- Holds a 72 g depth camera beside a robot's gripper, and sits between tool flange and gripper.
- Datum: centre of the tool flange's face; x points to the camera, z to the gripper.
- Tool flange: ISO 9409-1-50-4-M6. Boss 63 mm across and 6.5 mm high, 31.5 mm recess, four M6 on a 50 mm circle at 45°, 6 mm dowel at x = 25.
- Gripper coupling: 75 mm across, for the same pattern, with a 63 mm recess 2.8 mm deep.
- Camera: back at z = 16; two M3 threads, 4 mm deep, at x = 66, y = ±22.5; USB-C plug in the back at x = 66, y = 35, to be kept clear.
- The M6 screws clamp gripper and bracket together and must stay tight.
- Greasy air, daily wiping, knocks.
- 3,000 a year.

The bracket has to repeat the tool flange's face for the gripper. It is a disc, 10 mm thick from the flange's face to the gripper's, with a 3 mm skirt round the flange's boss below. The top 3 mm of the disc are a boss of the same kind, so the gripper is still centred, with 0.1 mm more play to each side. A 6.1 mm hole lets the dowel through.

Acetal bears oil and wiping. It would creep under the M6 screws, so their holes are 9 mm wide and take steel sleeves that carry the clamping force.

A 56 mm wide arm leads to the camera, with 10 mm fillets at the disc. It ends in a pad that rises to z = 16. The camera's screws come from behind, with their heads in counterbores 2 mm deep.

Sections of 10 to 19 mm would sink and form voids in a mould, so the piece is milled from plate.

The model, in FreeCAD:

```python
"""Camera bracket. Clamped between tool flange and coupling; it passes ISO 9409-1-50-4-M6 on."""

import FreeCAD as App
import Part
from FreeCAD import Vector
from math import cos, radians, sin

CLEARANCE = {2.5: 2.9, 3: 3.4, 4: 4.5, 5: 5.5, 6: 6.6, 8: 8.5}
BOND = 0.05


def polar(radius, angles):
    return [(radius * cos(radians(a)), radius * sin(radians(a))) for a in angles]


def spaced(count, first=0):
    return [first + k * 360 / count for k in range(count)]


RADIUS = 37.5
TOOL_BOSS_R = 31.5
TOOL_RECESS_R = 15.75
TOOL_BOLT_R = 25
TOOL_DOWEL = 6
TOOL_BOLTS = polar(TOOL_BOLT_R, spaced(4, 45))
BRACKET_T = 10
CAMERA_X = 66
CAMERA_PAD = 16
CAMERA_PITCH = 45
BRACKET_W = 56
CAMERA_HOLES = [(CAMERA_X, s * CAMERA_PITCH / 2) for s in (1, -1)]
LIMITER_HOLE = 9


def drill(shape, top, points, d, depth):
    """Cuts holes that go down from the height top."""
    return shape.cut([Part.makeCylinder(d / 2, depth, Vector(x, y, top - depth)) for x, y in points])


def upright_edges(shape, x0, x1):
    """The vertical edges between two x positions."""
    return [e for e in shape.Edges if e.BoundBox.ZLength > 1 and x0 < e.CenterOfMass.x < x1]


height = CAMERA_PAD + 3
arm = Part.makeBox(CAMERA_X + 9, BRACKET_W, height, Vector(0, -BRACKET_W / 2, -3))
arm = arm.makeFillet(5, upright_edges(arm, CAMERA_X, CAMERA_X + 10))
bracket = Part.makeCylinder(RADIUS, height, Vector(0, 0, -3)).fuse(arm).removeSplitter()
bracket = bracket.makeFillet(10, upright_edges(bracket, 10, RADIUS))

# Only the camera pad keeps the full height
bracket = bracket.cut(Part.makeBox(
    CAMERA_X - 9 + RADIUS + 1, 2 * RADIUS + 2, CAMERA_PAD - BRACKET_T + 4,
    Vector(-RADIUS - 1, -RADIUS - 1, BRACKET_T - 3)))
bracket = bracket.fuse(Part.makeCylinder(TOOL_BOSS_R - BOND, BRACKET_T)).removeSplitter()

bracket = drill(bracket, 0, [(0, 0)], 2 * (TOOL_BOSS_R + BOND), 3)
bracket = drill(bracket, BRACKET_T, [(0, 0)], 2 * TOOL_RECESS_R, BRACKET_T)
bracket = drill(bracket, BRACKET_T, TOOL_BOLTS, LIMITER_HOLE, BRACKET_T)
bracket = drill(bracket, BRACKET_T, [(TOOL_BOLT_R, 0)], TOOL_DOWEL + 0.1, BRACKET_T)
bracket = drill(bracket, CAMERA_PAD, CAMERA_HOLES, CLEARANCE[3], CAMERA_PAD + 3)
bracket = drill(bracket, -1, CAMERA_HOLES, 6, 2)

result = bracket.removeSplitter()
Part.show(result)
```
